The moving end of a cable chain has to be held on the side of a cutting machine's carriage cover, an upright wall of 2 mm steel sheet. Take the wall's face and the level underside of the chain's end bracket as datums. The bracket is 116 mm wide, reaches from 20 to 65 mm out from the wall, and has two M5 countersunk screws 24 mm apart, 45 mm out; its strain relief comb comes within 5 mm of the wall. The wall has two M4 threads, 90 mm apart and 22 mm below the underside, and an opening for the leads, 110 mm wide, from 5 to 65 mm above it. The chain pulls outward with up to 100 N, 34 mm above the underside, and bears down with 50 N. Dusty; 300 a year.

The bracket needs a level seat that stands off a thin wall, and the leads must run straight from it into the opening. A small folded shelf does this. Its seat is 130 mm wide and 67 mm deep, with two 5.5 mm holes for the chain's screws and nuts below.

A 30 mm lip folds down against the wall and takes the two M4 screws. They stay below the seat, where a driver can reach them and the leads do not pass. The outward pull and the weight, 45 mm out, both tip the shelf about the lip's lower edge, 67 mm below the chain's line, while the screws are 11 mm above that edge. They share (100 x 67 + 50 x 45) / 11 = 810 N, about 410 N each.

Cheeks fold up along both sides, 80 mm high near the wall and 25 at the tip. They stiffen the seat and stand about 4 mm clear of the bracket. I use 3 mm DC01, laser-cut, folded and powder-coated. One blank gives all four walls without welding.

CAD program (CadQuery, mm):

```python
"""Chain shelf."""

import math
import cadquery as cq

THICK_SHEET = 3
X_CHAIN = (82, 60, 110, 150, 19)
X_CHAIN_END = -45
CLEARANCE = {3: 3.4, 4: 4.5, 5: 5.5, 6: 6.6, 8: 9, 10: 11, 12: 13.5}
CHAIN_HOLES = [(-12, 0), (12, 0)]
SHELF_HOLES = [(-45, 0), (45, 0)]
LIP = 30

tip = X_CHAIN_END - 25
half, under = X_CHAIN[2] / 2 + 10, -THICK_SHEET
inner, outer = THICK_SHEET, 2 * THICK_SHEET  # bend radii
diag = math.sqrt(0.5)

# shelf and the bend down to its lip
shelf = (
    cq.Workplane("YZ")
    .moveTo(tip, under)
    .lineTo(-outer, under)
    .threePointArc((-outer + inner * diag, -outer + inner * diag), (-THICK_SHEET, -outer))
    .lineTo(0, -outer)
    .threePointArc((-outer + outer * diag, -outer + outer * diag), (-outer, 0))
    .lineTo(tip, 0)
    .close()
    .extrude(half - outer, both=True)
)

# lip
lip = (
    cq.Workplane("XY", origin=(0, -THICK_SHEET, under - LIP))
    .box(2 * half, THICK_SHEET, LIP - inner, centered=(True, False, False))
)

# cheek and its bend
x, z = half - outer, under + outer
bend = (
    cq.Workplane("XZ", origin=(0, -outer, 0))
    .moveTo(x, under)
    .threePointArc((x + outer * diag, z - outer * diag), (half, z))
    .lineTo(half - THICK_SHEET, z)
    .threePointArc((x + inner * diag, z - inner * diag), (x, 0))
    .close()
    .extrude(-outer - tip)
)
cheek = (
    cq.Workplane("YZ", origin=(half - THICK_SHEET, 0, 0))
    .polyline([(tip, z), (-THICK_SHEET, z), (-THICK_SHEET, under + 80), (tip, under + 25)])
    .close()
    .extrude(THICK_SHEET)
    .union(bend)
)

shelf = shelf.union(lip).union(cheek).union(cheek.mirror("YZ"))

# clearance holes for the screws
shelf_holes = (
    cq.Workplane("XZ", origin=(0, 0, -22))
    .pushPoints(SHELF_HOLES)
    .circle(CLEARANCE[4] / 2)
    .extrude(THICK_SHEET)
)
chain_holes = (
    cq.Workplane("XY", origin=(0, X_CHAIN_END, 0))
    .pushPoints(CHAIN_HOLES)
    .circle(CLEARANCE[5] / 2)
    .extrude(-THICK_SHEET)
)

result = shelf.cut(shelf_holes).cut(chain_holes)
```
